Rain must stay out of a drone's battery where the flat flange of a metal cover closes the top of its aluminium case. The case is a rectangular tube, 137 × 248 mm outside with 2.8 mm walls, and its sawn end is the sealing face. Stops outside the walls hold the cover 1.2 mm above that end, and the screws stand outside too. The cover also has to pass heat from a circuit board into the case: 13 W normally, and 53 W when one battery flies the aircraft alone. Cells fill the opening, so nothing may reach inward. We build 200 batteries a year.

A closed ring without screw holes or joints seals most simply here. Its inner edge, 132.2 × 243.2 mm, stands back 0.4 mm from the inside of the case, and it is 2.65 mm wide, so it lies on the 2.8 mm wall with 0.25 mm over outside.

The sheet is 1.5 mm thick. The stops squeeze it to 1.2 mm, a fifth, whatever the screws' torque. Silicone keeps its volume, though, so the ring spreads from 2.65 to 3.3 mm, over practically the whole wall. That is why its inner edge stands back: a ring flush with the inside of the case, 3.05 mm wide, would spread to 3.8 mm and reach nearly 0.4 mm inward, where nothing may. The inner corners are rounded to 1.6 mm, which keeps them 0.4 mm back from the case's 1.2 mm ones too.

Heat rules out plain foam, so I die-cut it from silicone filled to 3 W/mK. The wall's end offers about 2,100 mm², which gives 0.0012/(3 × 0.0021) = 0.19 K/W. At 53 W the seal costs some 10 K.

The model, in FreeCAD:

```python
"""Pack seal. On top of the case. Its silicone conducts heat, from the cover into the case."""

import FreeCAD as App
import Part
from FreeCAD import Vector

PAD_T = 1.5
CASE_W = 137
CASE_L = 248
CASE_WALL = 2.8
CASE_INNER_R = 1.2
SEAL_W = 2.65
SEAL_R = 5
SEAL_BACK = 0.4  # from the inside of the case: room for the silicone to spread when squeezed
thickness = PAD_T


def rounded_box(width, length, height, radius):
    box = Part.makeBox(width, length, height, Vector(-width / 2, -length / 2, 0))
    upright = [e for e in box.Edges if abs(e.Vertexes[0].Z - e.Vertexes[1].Z) > height / 2]
    return box.makeFillet(radius, upright)


w, l = CASE_W / 2 - CASE_WALL + SEAL_BACK, CASE_L / 2 - CASE_WALL + SEAL_BACK
outer = rounded_box(2 * (w + SEAL_W), 2 * (l + SEAL_W), thickness, SEAL_R)
inner = rounded_box(2 * w, 2 * l, thickness, CASE_INNER_R + SEAL_BACK)

result = outer.cut(inner)
Part.show(result)
```
